The body of a rotary evaporator's upright condenser takes in solvent vapour under full vacuum, houses a cooling coil 64 mm across, and drains the condensate to a receiver. From the point where its axis meets the flask's turning axis, it mates with a seal on a 60 mm flange 94 mm down that axis, round a 22 mm turning tube; an NS 19 stopcock 117 mm up it, with feed and air holes at 94 and 107 mm; a KS 35/20 receiver cup centred 104 mm below; an 80 mm dome 276 mm above; and GL 14 hoses for feed and, 26 mm above, coolant. The turning axis usually falls 30° toward the flask but ranges from 0° to 45°; the receiver pulls with 13 N, water, ethanol and acetone arrive at up to 99 °C, and 3,000 are needed a year.

Most connections of the condenser meet in this body (vacuum and the coolant's outlet are on the dome), so it is lathe-worked borosilicate glass with its arms sealed on, then annealed. Ball, stopcock socket and the flange's sealing face are ground afterwards.

- **Open top.** The 64 mm coil fits through none of the necks. The body ends as an open 80 mm cylinder, and the dome is fused on once the coil is in.
- **Wall.** At 2.5 mm, the plain cylinder carries 0.1 MPa × 40 / 2.5 = 1.6 MPa under vacuum.
- **Dents.** Six dents, three near each end of the coil, reach in and are fused to it. They hold it 5.5 mm clear of the wall.
- **Neck.** Its 48 mm bore narrows to 32 mm over the last 14 mm before the seal. At 30° tilt that floor lies level, so condensate does not run down onto the seal. At 45° it falls 15° toward the seal, and a pool nearly 5 mm deep stands there until the axis is back at 30°.
- **Drain.** A 16 mm tube leads from the neck to the stem. It falls 24° at 30° tilt and still 9° at 45°.

The model, in OpenSCAD:

```openscad
// Condenser jacket. KS 35/20 ball below, NS 19/38 socket for the stopcock, GL 14 necks for coolant and feed.

$fn = 72;
SMALL_FN = 48;  // facets of the slender tubes
DENT_FN = 24;
SAG = 0.04;  // of the chords in a profile's arcs
eps = 0.01;

TILT = 30;
SEAL_SEAT = -69.5;
SEAL_T = 1.5;
FLANGE_R = 30;
FLANGE_T = 6;
RING_D = 54;
NS19 = 18.8;
NS19_L = 38;
BALL_R = 17.5;
GL = 14;
GL_L = 12;
CONDENSER_U = -165;
JACKET_R = 40;
JACKET_WALL = 2.5;
SEAM_Z = 276;
BALL_Z = -104;
STEM_Z = -89;  // the ball joint ends and the jacket's stem begins
COIL_D = 8;
COIL_R = 28;
COIL_PITCH = 13.5;
COIL_Z = 26;
COIL_LEAD = 18;
PORT_END = 58;
PORT_ANGLE = 83;
PORT_SEAL = JACKET_R - JACKET_WALL - 0.5;  // the coolant's tails end at the wall and are fused through it from outside
STAY_TURNS = [2, 17];  // dents in the jacket, fused to the coil
STAY_ANGLES = [0, 120, 240];
DRAIN_D = 16;
DRAIN_Z = -79;
DRAIN_L = 63;
DRAIN_SLOPE = 24;
THROAT_R = 16;
COCK_MOUTH = 117;
FEED_Z = 94;
VENT_Z = 107;
FEED_END = 37;
VENT_END = 17;

// z runs from the condenser's origin toward the stopcock
module uphill() rotate([0, TILT - 90, 0]) children();
module downhill() rotate([0, TILT + 90, 0]) children();
module feed() uphill() translate([0, 0, FEED_Z]) rotate([0, -90, 0]) children();
module vent() uphill() translate([0, 0, VENT_Z]) rotate([0, 90, 0]) children();
module inlet() translate([0, 0, COIL_Z]) rotate([0, 90, PORT_ANGLE]) children();

function xy(p) = [p.x, p.y];
function unit(v) = v / norm(v);
function steps(r, angle) = max(2, ceil(abs(angle) / (2 * acos(1 - SAG / r))));

// The arc of radius r that rounds the corner b between a and c.
function corner(a, b, c, r) =
    let (u = unit(a - b), v = unit(c - b),
         half = acos(u * v) / 2,
         centre = b + unit(u + v) * r / sin(half),
         from = b + u * r / tan(half) - centre,
         start = atan2(from.y, from.x),
         sweep = (180 - 2 * half) * sign(cross(v, u)),
         n = steps(r, sweep))
    [for (i = [0:n]) centre + r * [cos(start + sweep * i / n), sin(start + sweep * i / n)]];

// An outline from corners [x, y] and rounded corners [x, y, r].
function outline(points) =
    let (n = len(points))
    [for (i = [0:n - 1])
        each len(points[i]) == 3
            ? corner(xy(points[(i + n - 1) % n]), xy(points[i]), xy(points[(i + 1) % n]), points[i][2])
            : [points[i]]];

// The [r, z] profile closed to the axis at both ends.
module section(profile) {
    ends = [for (p = [profile[len(profile) - 1], profile[0]]) if (p.x > 0) [0, p.y]];
    polygon(outline(concat(profile, ends)));
}

// The same, revolved about z.
module solid(profile) rotate_extrude() section(profile);

SEAL_FACE = SEAL_SEAT - SEAL_T;

// A point of a ball about height z; the angle counts from its top.
function on_ball(r, z, angle) = [r * sin(angle), z + r * cos(angle)];

function ball_arc(r, z, start, end) =
    let (n = steps(r, end - start))
    [for (i = [0:n]) on_ball(r, z, start + (end - start) * i / n)];

// The angle at which a tube of radius r meets a ball.
function meets(r, ball) = asin(r / ball);

// Each part is a pair of profiles: [outer, inner].

// Profiles of a plain tube.
function tube(d, wall, z0, z1) = [
    [[d / 2, z0], [d / 2, z1]],
    [[d / 2 - wall, z0], [d / 2 - wall, z1 + 0.5]]
];

// A GL 14 neck that ends at z1.
function hose_neck(z0, z1, d = 12) = [
    [[d / 2, z0], [d / 2, z1 - GL_L - 3], [GL / 2, z1 - GL_L - 1], [GL / 2, z1]],
    [[d / 2 - 1.5, z0 - eps], [d / 2 - 1.5, z1 - GL_L - 3], [4.3, z1 - GL_L - 1], [4.3, z1 + 0.5]]
];

COIL_ANGLE = PORT_ANGLE + COIL_LEAD;

r = JACKET_R - JACKET_WALL;
flange = SEAL_FACE - CONDENSER_U;

ball = [
    concat(ball_arc(BALL_R, BALL_Z, 180 - meets(10, BALL_R), meets(11.5, BALL_R)),
           [[11.5, STEM_Z]]),
    concat([[9, BALL_Z - 16], [9, BALL_Z - 12]],
           ball_arc(14, BALL_Z, 180 - meets(10, 14), meets(9, 14)),
           [[9, STEM_Z + 1]])
];

jacket = [
    [[11.5, STEM_Z], [11.5, -68, 8], [JACKET_R, -42, 25], [JACKET_R, SEAM_Z]],
    [[9, STEM_Z - 1], [9, -67, 10], [r, -41, 22.5], [r, SEAM_Z + 1]]
];

// The bore narrows toward the seal, so that its floor lies level with the drain's mouth.
neck = [
    [[RING_D / 2, 12], [RING_D / 2, flange - FLANGE_T, 2], [FLANGE_R, flange - FLANGE_T], [FLANGE_R, flange]],
    [[24, 12], [24, flange - 14, 4], [THROAT_R, flange], [THROAT_R, flange + 1]]
];

// The ground taper widens by 1 in 10 toward the mouth.
socket = [
    [[17, 15], [13, COCK_MOUTH - NS19_L - 3], [12.4, COCK_MOUTH - NS19_L + 2],
     [12.4, COCK_MOUTH - 4], [13.6, COCK_MOUTH - 3], [13.6, COCK_MOUTH]],
    [[14.8, 15], [10.6, COCK_MOUTH - NS19_L - 3],
     [(NS19 + 0.1) / 2 - (NS19_L + 1) / 20, COCK_MOUTH - NS19_L],
     [(NS19 + 0.1) / 2, COCK_MOUTH + 1]]
];

feed_neck = hose_neck(6, FEED_END, 10);
vent_tube = tube(7, 2, 6, VENT_END);
drain_tube = tube(DRAIN_D, 2, 0, DRAIN_L);
port = hose_neck(PORT_SEAL, PORT_END, 10);

// from the stem up into the neck, open at both ends
module drain() translate([0, 0, DRAIN_Z]) rotate([0, 90 - DRAIN_SLOPE, 0]) children();

module stays()
    for (turn = STAY_TURNS, a = STAY_ANGLES)
        translate([0, 0, COIL_Z + (turn + a / 360) * COIL_PITCH])
            rotate([0, 90, COIL_ANGLE + a])
                children();

tip = COIL_R + COIL_D / 2 - 0.02;
dent = [
    [[0, tip], [2.5, tip, 1], [4.5, JACKET_R - 1]],
    [[0, tip + 2], [1, tip + 2, 0.8], [2.8, JACKET_R + 0.5]]
];

module ball_joint()
    rotate_extrude()
        difference() {
            section(ball[0]);
            section(ball[1]);
        }

// Arms open into the room; side 0 is the outside, side 1 the inside.
module room(side) {
    solid(jacket[side]);
    downhill() solid(neck[side]);
    uphill() solid(socket[side], $fn = SMALL_FN);
    feed() solid(feed_neck[side], $fn = SMALL_FN);
    vent() solid(vent_tube[side], $fn = SMALL_FN);
    drain() solid(drain_tube[side], $fn = SMALL_FN);
}

// Dips stand in the room.
module dips(side) {
    inlet() solid(port[side], $fn = SMALL_FN);
    stays() solid(dent[side], $fn = DENT_FN);
}

difference() {
    union() {
        difference() {
            room(0);
            room(1);
        }
        ball_joint();
        dips(0);
    }
    dips(1);
}
```
